A hot-swap drive carrier needs a front lever that plugs the drive in when shut and draws the carrier out at least 4 mm when opened by 35°. Measure x from the carrier's middle, y back from the rack-post face, z from the carrier's underside. It turns on an upright 2.5 mm pin at x = 27, y = 1. Beside it stands a 0.91 mm steel wall, near face at x = 35.85, front edge at y = -2, with a window from y = 0.1 back, z = 7.9 to 13.3. The carrier's frame stops the lever at y = -5 and holds the pin above z = 13. An opening spring sits on the pin from z = 4.2 to 7.2; its lower leg reaches to x = 19.8 and presses forward at y = -2. A catch reaches over the far end to x = -19.8, in front of y = -6.4. The next carrier is 18.4 mm higher. A hand pushes with up to 30 N, and cooling air must pass through. Volume: 80,000 a year.

This is a cam with a long handle, so I mould it in PBT-GF30 V0, which is stiff and wears well at a pivot. The plate is 3 mm thick and 17.6 mm high. It reaches 47.7 mm from the pin, and the heel bears on the wall at 9.3 mm, so 30 N becomes about 155 N.

The heel goes through the window and pulls on the strip in front of it. At its root, 155 × 1.7 / 2.7 gives about 98 MPa. The toe starts 1.5 mm in front of the wall's edge. At 35° it would be 4.2 mm behind it, so the carrier moves out by that much.

Two lugs with 2.7 mm holes leave room for the spring between them, and a rib takes its leg. The far end thins to a 1.1 mm tongue that the catch covers by 0.9 mm. Thirty hexagonal holes let air through; beside the last ones, 30 × 39 / 12 gives the plate about 98 MPa too.

The model, in CadQuery:

```python
"""Lever. Shutting, its heel draws the drive home by the divider's window; opening, its toe pushes it out by the divider's front edge."""

import math

import cadquery as cq

DRAFT = 0.6
CARRIER_H = 17
FACE = -8
LEVER_BACK = -5
LEVER_OVER = 0.3
PIVOT = (27, 1)
PIN = 2.5
LEVER_END = 34.5
HEEL, HEEL_Z, HEEL_H, TOE, TOE_Z = (36.8, 0.15), 10.6, 4, (35.6, -3.5), (1, 8)  # tips of the lever's cam
CATCH_ROOT = (-21.8, 6)


def half(size, middle=0):
    return middle - size / 2, middle + size / 2


def block(x, y, z):
    """A box between two values on each axis."""
    size = [b - a for a, b in (x, y, z)]
    return cq.Workplane("XY", origin=(x[0], y[0], z[0])).box(*size, centered=False)


tip, z, hub, rear = CATCH_ROOT[0] + 1.1, (-LEVER_OVER, CARRIER_H + LEVER_OVER), PIVOT[0] - 3.3, PIVOT[1] + 3.3

lever = block((tip + 1.3, LEVER_END), (FACE, LEVER_BACK), z)
lever = lever.union(block((tip, LEVER_END), (FACE + 1.9, LEVER_BACK), z))

column, row = 2.1 * math.sqrt(3), 2 * 2.1
for side in (-1, 1):
    hexagons = (
        cq.Workplane("XZ", origin=(1, LEVER_BACK, CARRIER_H / 2))
        .center(side * column / 2, side * row / 4)
        .rarray(2 * column, row, 5, 3)
        .polygon(6, 3.2 / math.cos(math.pi / 6))
        .extrude(4)
    )
    lever = lever.cut(hexagons)

# the spring bears on this rib
lever = lever.union(block(half(1.5, PIVOT[0] - 6.9), (LEVER_BACK, PIVOT[1] - 3), (1, 9)))

# lugs, heel and toe
lug = (
    cq.Workplane("ZX", origin=(PIVOT[0], LEVER_BACK, 2.2))
    .rect(2.5, 6.6)
    .extrude(rear - LEVER_BACK, taper=DRAFT)
)
heel_root = (
    cq.Workplane("XZ", origin=((hub + LEVER_END) / 2, LEVER_BACK, HEEL_Z))
    .rect(LEVER_END - hub, HEEL_H + 0.2)
    .workplane(offset=LEVER_BACK - HEEL[1])
    .center(0.1, 0)
    .rect(LEVER_END - hub, HEEL_H)
    .loft()
)
heel = (
    cq.Workplane("ZX", origin=((hub + 0.1 + HEEL[0]) / 2, HEEL[1], HEEL_Z))
    .rect(HEEL_H, HEEL[0] - hub - 0.1)
    .extrude(rear - HEEL[1], taper=DRAFT)
)
heel_relief = (
    cq.Workplane("XY", origin=(0, 0, HEEL_Z))
    .polyline([(HEEL[0], HEEL[1] + 1.3), (HEEL[0], rear), (PIVOT[0] + 1, rear)])
    .close()
    .extrude(HEEL_H, both=True)
)
lever = lever.union(lug).union(heel_root).union(heel).cut(heel_relief)

toe = (
    cq.Workplane("XY", origin=(0, 0, TOE_Z[0]))
    .polyline([
        (PIVOT[0] + 3, LEVER_BACK),
        (LEVER_END, LEVER_BACK),
        (TOE[0], TOE[1] - 0.3),
        TOE,
        (PIVOT[0] + 3, TOE[1]),
    ])
    .close()
    .extrude(TOE_Z[1] - TOE_Z[0])
)
lever = lever.union(toe)

pivot_hole = cq.Workplane("XY").center(*PIVOT).circle((PIN + 0.2) / 2).extrude(20, both=True)
result = lever.cut(pivot_hole)
```
